This plate closes the centre box of a filming quadcopter, 20 mm above the bottom plate, and carries the battery tray and electronics; we need 150 a year. From the rotors' centre, x to the side and y aft, M3 screws hold fixed arm blocks at (±28.6, ±36.4) and (±47, ±54.8), and blocks that must slide 1 mm across their arm at (±36.4, ±28.6) and (±54.8, ±47), while spacers stand at (±14, -122), (±43, -100) and (±30, 108), canopy posts at (±44, -196), tray screws, driven from above, at (±29, -106) and (±29, 92), and a receiver mast with a 5.2 mm spigot at (47.5, 146.5) and M2.5 screws 8 mm fore and aft of it. Each arm, on a 45 degree diagonal, pushes inward with 320 N, a 42 mm square controller pad sits at (0, -148), the tray's latch, 16 mm wide, bends down into the plate from y = 87 aft, its lead clamp, 31 mm wide, hangs through at y = 106 to 116, leads must pass through, and the canopy's half width is 63 mm at the arms, 53 mm at the nose and 43 mm in the rear opening, at y = 132, where the plate leaves it.

The load lies in the plane of the plate, so a flat sheet carries it and thickness can stay low. I use 1.5 mm 7075-T6. With four M3 screws at each arm, 320 N presses on the hole edges with 320 / (4 × 3 × 1.5) = 18 MPa. The push could also buckle the sheet: its diagonal strips are 11.3 mm wide between the windows and 92 mm long between the inner screws of opposite arms. The blocks hold their ends straight, so they bear 4 × π² × 71,000 × (11.3 × 1.5³ / 12) / 92² = 1,050 N, over three times the push.

Laser cutting suits 150 a year: the outline and every window come from one program, without tooling. The plate is 120 mm wide and 364 mm long, and one tail corner reaches out to carry the mast.

Holes for the fixed blocks are round, 3.3 mm. Those for the sliding blocks are slots 1 mm longer, set across the arm, so the block can close while the arm's push still meets a hole edge. The tray holes are 4.2 mm, for clinch nuts, because its screws are driven from above. The nuts must be the hardened stainless kind for hard sheet: 7075-T6 has about 87 HRB, and common steel clinch nuts take 80 at most. Windows between the load paths save mass and let the leads through. Outline and windows have their edges broken by 0.3 mm on both faces after cutting; the program leaves them sharp.

The part in CadQuery (millimetres):

```python
"""Top plate."""

import cadquery as cq

ARMS = [(-135, 1, -37), (135, -1, 120), (45, 1, -66), (-45, -1, -110)]
DECK_T = 1.5
M3_CLEAR, M25_CLEAR, CLINCH_HOLE = 3.3, 2.7, 4.2
DECK_SIDE = [(23, -172), (23, -204), (48, -204), (52, -110), (52, -59), (60, -51), (60, -42), (53, -36), (53, 36), (60, 42), (60, 51), (43, 70)]
DECK_TAIL = [(41, 134), (53, 134), (53, 160), (40, 160), (22, 138), (22, 104), (11, 96), (11, 85), (-11, 85), (-11, 96), (-22, 104), (-22, 116), (-37, 116)]
DECK_WINDOWS = [[(8, 0), (31, -23), (37, -23), (37, 23), (31, 23)], [(0, 8), (23, 31), (23, 58), (34, 64), (34, 73), (-34, 73), (-34, 64), (-23, 58), (-23, 31)]]
NOSE_WINDOW = [(35, -79), (35, -93), (21, -101), (21, -114)]
DECK_SLOTS = [(45, 0, 50, 8, 90), (35.5, -173, 34, 14, 90), (35.5, -133, 36, 18, 90), (43.5, -79, 24, 8, 90)]
SPACERS = [(sx * x, y) for x, y in ((14, -122), (43, -100), (30, 108)) for sx in (1, -1)]
BLOCK_R = 59
BLOCK_T = 6
BLOCK_SCREWS = 26
BLOCK_FLOAT = 1
SPAR_T = 5
BLOCK_Y = (SPAR_T + BLOCK_T) / 2
NOSE_POST_X = 44
NOSE_POST_Y = -196
TRAY_SCREWS = [(sx * 29, y) for y in (-106, 92) for sx in (1, -1)]
PILOT_Y = -148
FOAM_HOLE = 28
MAST_X = 47.5
MAST_Y = 146.5
MAST_SCREWS = 16
MAST_BUSH_D = 5.2
SINTERED_PLAY = 0.4  # round the mast's spigot, which is sintered nylon


def at(place, x=0, y=0, z=0):
    """A point of a placed piece, in the frame that it is placed in."""
    return (place * cq.Location((x, y, z))).toTuple()[0]


def both_sides(half):
    return [*half, *[(-x, y) for x, y in reversed(half)]]


def rounded(points, radius):
    outline = cq.Sketch().polygon([*points, points[0]]).vertices().fillet(radius)
    return cq.Workplane("XY").placeSketch(outline).extrude(DECK_T)


ARM_PLACES = [cq.Location((0, 0, 0), (0, 0, 1), bearing) for bearing, _, _ in ARMS]
HANDS = [hand for _, hand, _ in ARMS]
HANGERS, BLOCK_ENDS = ([at(arm, BLOCK_R + s * BLOCK_SCREWS / 2, hand * BLOCK_Y)[:2] for arm, hand in zip(ARM_PLACES, HANDS)] for s in (-1, 1))
BLOCK_SLOTS = [arm * cq.Location((BLOCK_R + s * BLOCK_SCREWS / 2, -hand * BLOCK_Y, 0)) for arm, hand in zip(ARM_PLACES, HANDS) for s in (-1, 1)]
NOSE_POSTS = [(sx * NOSE_POST_X, NOSE_POST_Y) for sx in (1, -1)]
FOOT_SCREWS = [(MAST_X, MAST_Y + sy * MAST_SCREWS / 2) for sy in (1, -1)]


plate = rounded([*DECK_SIDE, *DECK_TAIL, *both_sides(DECK_SIDE)[len(DECK_SIDE):]], 3)

for window in DECK_WINDOWS:
    opening = rounded(window, 3)
    plate = plate.cut(opening).cut(opening.rotate((0, 0, 0), (0, 0, 1), 180))
plate = plate.cut(rounded(both_sides(NOSE_WINDOW)[::-1], 3))

for x, y, length, width, direction in DECK_SLOTS:
    plate = plate.pushPoints([(x, y), (-x, y)]).slot2D(length, width, direction).cutBlind(DECK_T)

result = (
    plate
    .pushPoints([(0, PILOT_Y)]).circle(FOAM_HOLE / 2 + 2).cutBlind(DECK_T)
    .pushPoints([*HANGERS, *BLOCK_ENDS, *SPACERS, *NOSE_POSTS]).circle(M3_CLEAR / 2).cutBlind(DECK_T)
    .pushPoints(BLOCK_SLOTS).slot2D(BLOCK_FLOAT + M3_CLEAR, M3_CLEAR, 90).cutBlind(DECK_T)
    .pushPoints(TRAY_SCREWS).circle(CLINCH_HOLE / 2).cutBlind(DECK_T)
    .pushPoints(FOOT_SCREWS).circle(M25_CLEAR / 2).cutBlind(DECK_T)
    .pushPoints([(MAST_X, MAST_Y)]).circle((MAST_BUSH_D + SINTERED_PLAY) / 2).cutBlind(DECK_T)
)
```
